A 440 V, 10 A three-pole breaker is built from three 17.5 mm cassettes. This is the base half of each; a cover meets it at mid-width. Points are (depth, height) in mm from the rail's front face and middle; forward is negative.

- Hook over the upper lip, 1 mm thick, of a 35 x 7.5 rail. Reach no more than 5.5 behind its face. The breaker weighs up to 450 g.
- Front 45 high, starting 44 forward; total height under 100.
- Hold 2 mm pins at (-57, 0) and (-44.5, -9.5).
- Pass 2.7 mm rivets at (-40.7, 29), (0.7, 24.5), (-49.2, 15.8), (-8.3, -2.3), (-40.7, -26.7) and (-22.5, -27.8).
- At heights ±35.5, admit a screwdriver and 6.7 mm cable; retain an 8.4 mm screw head.
- Seat a 21.2 x 16 arc chute at (-14.6, 15.5); vent it rearward.
- Creepage through the seam: 6.3 mm.
- The works load from the seam.
- 3,000,000 a year.

The works go in from the seam, so I make the shell an open tray whose inner pockets face that way. Screwdriver tunnels and cable mouths are split at the seam, and the mould needs no slides for them. Glass-filled, flame-retardant PA6 insulates, stays stiff and resists burning near the arc. Tall walls have 0.6° of draft.

- **Side wall:** 1.75 mm, apart from local recesses. The next cassette adds its own wall between phases, except at the 2.4 mm wide slot for the coupler that trips the poles together: it goes right through both walls.
- **Seam:** fins along stretches of the inner wall, and sleeves round the rivets, stand 5.4 mm into the cover. Round a rivet, with about 1.5 mm across the boss wall, the path is 5.4 + 1.5 = 6.9 mm.
- **Rail:** the recess is 35.4 mm high. The hook leaves 1.1 mm for the 1 mm lip and is 4.2 mm thick at its root.
- **Terminals:** the screwdriver hole is 7.6 mm, so the 8.4 mm head can't fall out.
- **Arc chute:** a low rim locates it, and slots at the back let the gas out away from the operator.

The model, in build123d:

```python
"""Base shell."""

from functools import cache
from math import cos, radians, sin
from build123d import *

def polar(radius, angle):
    return Vector(radius * cos(radians(angle)), radius * sin(radians(angle)))


PITCH = 17.5
HEIGHT = 88
DRAFT = 0.6
SIDE, END = PITCH / 2, HEIGHT / 2
FLOOR, WALL, END_WALL, RIB, PLAY = 7, 1.4, 2.2, 1.2, 0.1
NOSE, SHOULDER, SHOULDER_END, FRONT, CROWN = 22.5, -44, -42.4, -57.4, -58.6  # DIN 43880
STEP_X, STEP = -35.5, 0.9
RAIL, LIP_SLOT, HOOK, BACK, HEEL = 17.7, 1.1, 15.7, 5.5, 1.5  # foot for the top-hat rail 35 x 7.5, EN 60715
AXLE, CHEEK_R, CHEEK_INSET, WELL_R, SEAL_D = Vector(-57, 0), 7, 0.4, 5.8, 1.4
WINDOW_Y, WINDOW_H, WINDOW_W = -11.4, 2, 4.5  # shows the position flag
PORT, PLUG_D, PLUG_T = Vector(-49.7, 4), 11.2, 0.8
SNAP_R = 3.6
SNAP_ANGLE = 111
SNAP_D = 3
SNAP_L = 5.8
SNAP_BARB = 0.3
RIVETS = [(-40.7, 29), (0.7, 24.5), (-49.2, 15.8), (-8.3, -2.3), (-40.7, -26.7), (-22.5, -27.8)]
SEATS = [(-54.7, 15.8), (-7, -23.5)]  # for accessories
SIDE_DIMPLES, TOP_DIMPLES = [(-22.6, 29.4), (-28.8, -0.4), (-50, -8.2)], [(-32, -5.5), (-2, -5.5)]
RIVET_D = 2.7
SINK_D = 5
SINK = 1
BOSS_R = 3.1
RIVET_HOLE = RIVET_D + 0.35
FLUTES, FLUTE_X, FLUTE_PITCH = 4, -20, 6.7
MOUTH_W, MOUTH_FRONT, MOUTH_BACK, THROAT_BACK, FLARE = 9, -14, -4, -6, 0.4  # cable to 35 mm2
NOTCH_W, NOTCH_FRONT = 5.2, -17  # comb busbar pin 4 or 5 x 1.5
VENTS = (37.5, 40.5)
LAP, SLEEVE_D, FIN, JOG_Y = 5.4, 4.6, 0.9, 17
POCKET_X, BAY_X, BAY_Y, REAR_X, KNEE_Y, LEDGE_X, LEDGE_Y, RUNNER_TOP = -4.1, 0.5, -38.8, -2.4, -18.8, -41.6, -20.1, 25
REAR_WALL = [(BAY_X, END_WALL - END), (BAY_X, BAY_Y), (POCKET_X, BAY_Y), (POCKET_X, KNEE_Y), (REAR_X, KNEE_Y), (REAR_X, JOG_Y)]
UPPER_WALL = [(LEDGE_X, 28), (LEDGE_X, NOSE - WALL), (LEDGE_X - 1.1, NOSE - WALL), (LEDGE_X - 1.1, 12)]
LOWER_WALL = [(FRONT + 2.2, LEDGE_Y), (LEDGE_X, LEDGE_Y), (LEDGE_X, -26)]
TERMINAL_Y, DRIVER_D, TUNNEL_X = 35.5, 7.6, -38.3
FRAME_W = 9
POCKET_IN, POCKET_OUT = TERMINAL_Y - FRAME_W / 2 - 0.2, TERMINAL_Y + FRAME_W / 2 + 0.2
COPPER_T = 1.2
STEEL_T = 1
BEND_R = 1
STRIP_W = 10
BAR_W = 6
BAR_X = -14.5
BAR_Y = 27.8
BAR_END = 42.1
SHELF_Y = (COPPER_T + STEEL_T) / 2 - BAR_Y
HORN_X = -26.2
HORN_Y = -2.3
HORN_TOP = 19
RUNNER_X = -3
SPINE_X = -12
HORN_POST, HORN_POST_D = (-23.3, 0.5), 4.3
SET_X = -7.4
PLATE_L = 16
PLATE_X = -14.6
PLATE_Y = 15.5
SHEET_W = 21.2
RIM_H = 1.4
LINER = [(-27.5, -12), (-11.8, -12), (-11.8, 0.2), (-4, 4.6), (-4, 6), (-27.5, 6)]
LINER_PLAY = 0.3
SCREEN_X = -27.9
SCREEN_Y = -14
COIL_AT = Vector(-35.5, 1)
YOKE_H = 20
YOKE_BACK = -6.5
FORMER_TOP = 22.5
SWING = 76
OVERSWING = 14
DRUM_W = 10
LEVER_T = 4.2
HANDLE_OFF = 180 + SWING / 2
PIVOT, PIN_D, PIN_L, PIN_SHIFT, HUB_R, HUB_FOOT = Vector(-44.5, -9.5), 2, 14, 0.8, 1.9, -4.4
CONTACT_T = 1.5
CARRIER_Z = 0.9
LEVER_BACK = -4
SPRING_SEAT = Vector(-3.6, -3.6)
SPRING_FOOT = Vector((PIVOT + SPRING_SEAT).X, LEDGE_Y)
PEG_D = 1.6
COUPLER_R = 12
COUPLER_ANGLE = 105
COUPLER_D = 1.6
COUPLER_SWEEP = (-8, 21)
CASE_PEG = 290
PEG_R = 3.9
CHANNEL_X, CHANNEL_Z, GROOVE_Z, GUIDE_TOP, GUIDE_L, LATCH_TRAVEL = -2, 6, 7.3, -21, 6, 2.5
CATCH = [(0.7, -17.9), (1.35, -15.3)]
LATCH_WEB = BAY_X + 2
LATCH_SEAT = Vector(0.2, BAY_Y + 2)
CONTACT_SPRING = (0.8, 5.6, 3, 8.5, (PIVOT + SPRING_SEAT - SPRING_FOOT).Y)


def pad(start, end, mode=Mode.ADD):
    """Extrudes the last sketch between two heights; tall faces get draft and narrow toward the end."""
    solids = [Pos(0, 0, start) * s for s in extrude(amount=end - start, dir=(0, 0, 1), mode=Mode.PRIVATE).solids()]
    if abs(end - start) > 2.6:
        root = Plane((0, 0, start), z_dir=(0, 0, end - start))
        solids = [s.draft([f for f in s.faces() if abs(f.normal_at().Z) < 0.5], root, DRAFT) for s in solids]
    add(solids, mode=mode)


def rounds(places, d, start, end, mode=Mode.ADD):
    """Round bosses or holes."""
    with BuildSketch() as circles:
        with Locations(*places):
            Circle(d / 2)
    add(circles.sketch)
    pad(start, end, mode)


def journal(place, d, start, end, mode=Mode.SUBTRACT):
    """A bore or stud that runs without draft."""
    with Locations(Vector(place) + (0, 0, (start + end) / 2)):
        Cylinder(d / 2, abs(end - start), mode=mode)


def blocks(corners, start, end, mode=Mode.ADD):
    """Ribs or pockets, each between two corners."""
    with BuildSketch() as fields:
        for x0, y0, x1, y1 in corners:
            with Locations(((x0 + x1) / 2, (y0 + y1) / 2)):
                Rectangle(abs(x1 - x0), abs(y1 - y0))
    add(fields.sketch)
    pad(start, end, mode)


def groove(start, d, length):
    """A hole, or a half-round seat in the seam, running up from its start."""
    with Locations(start):
        Cylinder(d / 2, length, rotation=(-90, 0, 0), align=(Align.CENTER, Align.CENTER, Align.MIN), mode=Mode.SUBTRACT)


def both_ends(*corners):
    return [(x0, s * y0, x1, s * y1) for x0, y0, x1, y1 in corners for s in (1, -1)]


def outline(*points):
    """A polygon; a third number rounds that corner."""
    with BuildSketch() as shape:
        with BuildLine():
            Polyline([tuple(p)[:2] for p in points], close=True)
        make_face()
        for x, y, *radius in points:
            if any(radius):
                fillet(shape.vertices().sort_by_distance((x, y, 0))[0], radius[0])
    return shape.sketch


def fins():
    with BuildSketch() as bands:
        for wall in (REAR_WALL, UPPER_WALL, LOWER_WALL):
            add(Face(Wire.make_polygon(wall, close=False).offset_2d(FIN, side=Side.RIGHT)))
        with Locations((REAR_X + FIN - PLAY, JOG_Y - 1)):  # steps into the wall before it joins the rivet's sleeve
            Rectangle(FIN, 7.5, align=(Align.MIN, Align.MIN))
    return bands.sketch


def coupler_track(start, end, width):
    """A band along the coupler's way about the pivot, between two angles from its place."""
    with BuildSketch() as track:
        SlotArc(Edge.make_circle(COUPLER_R, start_angle=COUPLER_ANGLE + start, end_angle=COUPLER_ANGLE + end), width)
    return track.sketch


def half_blank():
    """The outside of a half shell."""
    with BuildPart() as shell:
        with BuildSketch():
            add(outline((2.5, END, 0.8), (STEP_X, END, 0.4), (STEP_X, END - STEP), (SHOULDER_END, END - STEP, 1.5), (SHOULDER, 29, 30),
                        (SHOULDER, NOSE), (FRONT, NOSE, 1.2), (CROWN, 8, 60), (CROWN, -8, 60), (FRONT, -NOSE, 1.2), (SHOULDER, -NOSE),
                        (SHOULDER, -29, 30), (SHOULDER_END, -END, 1), (BACK, -END, 1), (BACK, -37, 1), (HEEL, -33.5, 1.5),
                        (HEEL, -RAIL - 1), (HEEL - 0.5, -RAIL), (0, -RAIL), (0, RAIL), (LIP_SLOT, RAIL), (LIP_SLOT + 0.3, HOOK, 0.6), (BACK, HOOK, 1.2)))
        pad(0, -SIDE)
        chamfer(shell.faces().sort_by(Axis.Z)[0].edges(), 0.2)
        rounds([AXLE], 2 * CHEEK_R, 0, CHEEK_INSET - SIDE)
    return shell.part


@cache
def half_shell():
    """What base and cover have in common, drawn as the base."""
    cut, inside = Mode.SUBTRACT, END - END_WALL
    with BuildPart() as shell:
        add(half_blank())
        with BuildSketch():
            add(outline((1.2, inside, 0.6), (TUNNEL_X, inside, 0.6), (TUNNEL_X, 28), *UPPER_WALL[:2], (FRONT + WALL, NOSE - WALL, 0.6),
                        (CROWN + WALL, 7), (CROWN + WALL, -7), (FRONT + WALL - 0.1, LEDGE_Y, 0.6), *LOWER_WALL[1:], (TUNNEL_X, -26),
                        (TUNNEL_X, -inside, 0.6), *REAR_WALL[:-1], (REAR_X, RUNNER_TOP), (2.4, RUNNER_TOP)))
            with Locations(AXLE):
                Circle(WELL_R)
        pad(0, -FLOOR, cut)

        # Walls up to the seam: terminal pockets, rivet sleeves and the seats of the works
        top, shelf, stop, snap = COIL_AT.Y + PLAY, SHELF_Y + STEEL_T / 2, PIVOT.Y + LEVER_BACK + PLAY / 2, PORT + polar(SNAP_R, SNAP_ANGLE)
        blocks(both_ends((TUNNEL_X - 1, POCKET_IN - RIB, POCKET_X + RIB, POCKET_IN), (BAR_X - 1.9, POCKET_OUT, BAR_X + 1.9, inside + 0.5),
                         (THROAT_BACK - 0.5, POCKET_OUT, POCKET_X + RIB, inside + 0.5),
                         *[(x, POCKET_OUT, x + RIB, inside + 0.5) for x in (-37, -26, -21, -10)]) + [
            (POCKET_X, POCKET_IN, POCKET_X + RIB, -BAY_Y),  # exhaust duct
            (HORN_X - 0.7, HORN_TOP + PLAY, HORN_X + 0.7, 26), (HORN_X + 0.1, 25.5, BAR_X - 0.6, BAR_Y - COPPER_T / 2 - PLAY),  # baffle, with the upper bar's seat
            (BAR_X - 1, 25.5, BAR_X + 2.1, 26.5), (BAR_X + 0.9, 25.5, BAR_X + 2.1, POCKET_IN - 0.5),  # keeps the gas off that bar
            (HORN_X - 1.9, 12, HORN_X - 0.7, HORN_TOP + 1.4),  # before the horn
            (RUNNER_X - STEEL_T / 2 - RIB, RUNNER_TOP - RIB, RUNNER_X - STEEL_T / 2, RUNNER_TOP + 0.5),  # before the runner's top
            (POCKET_X - RIB, shelf, POCKET_X + 0.5, shelf + RIB),  # these three wedge the thermal frame's foot
            *[(x, 0.5 - POCKET_IN, x + 1.7, -BAR_Y - COPPER_T / 2) for x in (SPINE_X + 0.6, POCKET_X - RIB)],
            (LEDGE_X - 0.3, top + YOKE_H, -40.3, NOSE - 0.2), (-32.6, COIL_AT.Y - PLAY - RIB, -30.4, COIL_AT.Y - PLAY),  # yoke
            (LEDGE_X - 0.3, top + FORMER_TOP, -32, top + FORMER_TOP + RIB),  # over the former
            (SPRING_FOOT.X - 4, LEDGE_Y - 0.3, SPRING_FOOT.X + 4, LEDGE_Y + RIB),  # contact spring
            (SCREEN_X - RIB, SCREEN_Y - RIB, SPINE_X - 1, SCREEN_Y), (SCREEN_X - RIB, SCREEN_Y, SCREEN_X, HORN_Y - 0.3),  # arc screen
            (-25, SCREEN_Y, -25 + RIB, stop),  # the contact lever's stop
        ], -FLOOR, 0)
        blocks([(SCREEN_X - 2, SCREEN_Y - PLAY, SCREEN_X + 1, HORN_Y)], 0, -CONTACT_T / 2 - 0.3, cut)  # its slit
        rounds([(SPINE_X + STEEL_T / 2 + BEND_R, shelf + BEND_R)], 2 * BEND_R, -FLOOR, 0)
        rounds(RIVETS, 2 * BOSS_R, -FLOOR, 0)
        rounds([HORN_POST], HORN_POST_D, -FLOOR, 0)
        rounds([HORN_POST], 2.2, 0, -FLOOR, cut)
        rounds([snap], SNAP_D + 2 * RIB, -FLOOR, 0)
        rounds([snap], SNAP_D + 2 * (SNAP_BARB + PLAY), 0, SNAP_L - SIDE, cut)
        rounds([snap], SNAP_D, SNAP_L - SIDE, -SIDE, cut)
        blocks(both_ends((TUNNEL_X - 2.6, 32.6, TUNNEL_X - RIB, inside - 0.2)) + [(0.4, RAIL + RIB, 3.5, 21.2)], 0, -FLOOR, cut)  # coring
        rounds(SEATS, SINK_D, -FLOOR, -STRIP_W / 2 - 0.15)
        rounds([AXLE], 2 * HUB_R, -FLOOR, -DRUM_W / 2 - 0.15)

        # Low ribs: the rims round liner and arc chute, and rails under the yoke
        with BuildSketch():
            add(outline(*LINER))
            offset(amount=RIB, kind=Kind.INTERSECTION)
            with Locations((PLATE_X, PLATE_Y)):
                Rectangle(SHEET_W + 3.6, PLATE_L + 2 * RIB)
                Rectangle(SHEET_W + 3 * PLAY, PLATE_L + 3 * PLAY, mode=cut)
            add(offset(outline(*LINER), LINER_PLAY, kind=Kind.INTERSECTION, mode=Mode.PRIVATE), mode=cut)
        pad(-FLOOR, RIM_H - FLOOR)
        blocks([(-40.5, 6, -39.3, 22), (-34, 0, -32.8, 24)], -FLOOR, RIM_H - FLOOR)
        for start, end, width in ((POCKET_IN - RIB - 0.5, POCKET_IN + 0.5, BAR_W), (POCKET_OUT - 0.5, BAR_END + PLAY, STRIP_W)):  # seats of the bars
            blocks(both_ends((BAR_X - COPPER_T / 2 - PLAY, start, BAR_X + COPPER_T / 2 + PLAY, end)), 0, -width / 2 - PLAY, cut)
        groove(SPRING_FOOT, CONTACT_SPRING[1] + 0.4, 2)
        groove((SET_X, -POCKET_IN - 0.2), 2.2, RIB + 0.4)  # the key comes through the lower cable mouth

        # Screwdriver holes, flared cable mouths, comb entries, the wider entry on top and the vents
        with BuildSketch(Plane.YZ.offset(SHOULDER)):
            with GridLocations(2 * TERMINAL_Y, 0, 2, 1):
                Circle(DRIVER_D / 2)
        extrude(amount=TUNNEL_X - SHOULDER + 0.5, mode=cut)
        for s in (1, -1):
            for y, back, less in ((END, MOUTH_BACK, 0), (POCKET_OUT - PLAY, THROAT_BACK, FLARE)):
                m = MOUTH_W / 2 - less
                with BuildSketch(Plane.XZ.offset(s * y)):
                    add(outline((MOUTH_FRONT, 0), (MOUTH_FRONT, -m), (back, -m, m - 0.1), (back, 0)))
            loft(ruled=True, mode=cut)
        n = NOTCH_W / 2
        blocks(both_ends((NOTCH_FRONT, POCKET_OUT - 0.2, MOUTH_FRONT + 1, END + 1)), 0, -n, cut)
        with BuildSketch(Plane.XZ.offset(-END)):
            add(outline((-31.5, 0), (-31.5, -1.6), (-24, -1.6), (-24, -3.6, 0.6), (-18, -3.9, 3), (-15.5, -n), (-12.2, -n),
                        (-12.2, -5.5, 1), (MOUTH_BACK, -5.5, 1), (MOUTH_BACK + 0.1, 0)))
        extrude(amount=END_WALL + 0.2, mode=cut)
        with BuildSketch(Plane.XZ.offset(-END)):
            with Locations(*TOP_DIMPLES):
                Circle(1)
        extrude(amount=0.15, mode=cut)
        blocks([(0, y - 0.5, BACK, y + 0.5) for y in VENTS], 0, -2.2, cut)

        # Handle window: its upper edge stops the lever; the lower lets it swing on until the link has drawn the pawl home
        with BuildSketch():
            on, off = HANDLE_OFF - SWING, HANDLE_OFF + OVERSWING
            upper, lower = polar(LEVER_T / 2, on - 90), polar(LEVER_T / 2, off + 90)
            with Locations(AXLE):
                add(outline(upper, upper + polar(12, on), lower + polar(12, off), lower))
        pad(0, -DRUM_W / 2 - 0.2, cut)

        # Channel, spring seat and groove for the rail latch
        with BuildSketch():
            heel = CATCH[0][0] - 0.2
            add(outline((CHANNEL_X, GUIDE_TOP), (heel, GUIDE_TOP), (heel, -HOOK), (BACK + 1, -HOOK), (BACK + 1, -END - 1),
                        (LATCH_WEB, -END - 1), (LATCH_WEB, LATCH_SEAT.Y), (CHANNEL_X, LATCH_SEAT.Y)))
        pad(0, -CHANNEL_Z, cut)
        blocks([(CHANNEL_X + 0.1, GUIDE_TOP - 0.1, -0.1, GUIDE_TOP - GUIDE_L - LATCH_TRAVEL)], -CHANNEL_Z, -GROOVE_Z, cut)

        # The side: rivet holes, accessory seats, the port with the coupler's slot, sealing hole, shallow fields, clip pockets and air flutes
        rounds(RIVETS + SEATS, SINK_D, -SIDE, SINK - SIDE, cut)
        rounds(RIVETS, RIVET_HOLE, -SIDE, 0, cut)
        rounds(SEATS, 3, -SIDE, 2.5 - SIDE, cut)
        rounds([PORT], PLUG_D + 0.3, -SIDE, PLUG_T - SIDE, cut)
        with BuildSketch():
            with Locations(PIVOT):
                add(coupler_track(*COUPLER_SWEEP, COUPLER_D + 0.8))
        pad(-SIDE, -FLOOR, cut)
        journal(AXLE, PIN_D + 0.05, -DRUM_W / 2, -PIN_L / 2 - PLAY)
        rounds([AXLE - (CHEEK_R - SEAL_D, 0)], SEAL_D, -DRUM_W / 2, -SIDE, cut)
        rounds([AXLE, (-2.8, 0)], SEAL_D, -SIDE, 0.8 - SIDE, cut)
        rounds(SIDE_DIMPLES, 3.5, -SIDE, 0.25 - SIDE, cut)
        rounds([(-12.8, -30)], 3, -SIDE, 0.6 - SIDE, cut)
        blocks([(-35.3, -34.6, -27.8, -20.7), (-59, -23, -45.7, -3), (-2.2, -RAIL, 1, RAIL), (-4.4, -END, BACK, -27)], -SIDE, 0.15 - SIDE, cut)
        blocks([(-2.3, 35.2, 1, 37.3), (-7.3, -38.8, -4.4, -30.5), (-41, -END - 1, -28.3, -40.4), (-25, -END - 1, -22, -42),
                (-53, 14.8, -51, 16.8)], -SIDE, 0.9 - SIDE, cut)
        with Locations(Location((FLUTE_X, END, -SIDE - 5.5), (5, 0, 0))):
            with GridLocations(FLUTE_PITCH, 0, FLUTES, 1):
                Cylinder(6, 14, rotation=(90, 0, 0), mode=cut)
    return shell.part


with BuildPart() as base:
    add(half_shell())
    blocks([(CROWN - 1, WINDOW_Y - WINDOW_H / 2, CROWN + 3, WINDOW_Y + WINDOW_H / 2)], 0, -WINDOW_W, Mode.SUBTRACT)
    x, y = COIL_AT.X + YOKE_BACK - STEEL_T / 2 - PLAY, COIL_AT.Y - PLAY
    blocks([(x - RIB, 8, x, NOSE - 1), (x, y - RIB, -38.5, y)], -FLOOR, 0)  # before and under the yoke
    with BuildSketch():
        add(fins())
    pad(0, LAP)
    rounds(RIVETS, SLEEVE_D, 0, LAP)
    rounds(RIVETS, RIVET_HOLE - 0.1, LAP, 0, Mode.SUBTRACT)
    rounds([PIVOT], 2 * (HUB_R + RIB), -FLOOR, -CARRIER_Z)  # carries the contact lever, round the carrier's hub
    rounds([PIVOT], 2 * HUB_R + 0.4, -CARRIER_Z, HUB_FOOT - PLAY, Mode.SUBTRACT)
    journal(PIVOT, PIN_D + 0.05, HUB_FOOT, PIN_SHIFT - PIN_L / 2)
    rounds([AXLE + polar(PEG_R, CASE_PEG)], PEG_D, -FLOOR, -DRUM_W / 2 - 0.3)  # takes the handle spring

result = base.part
```
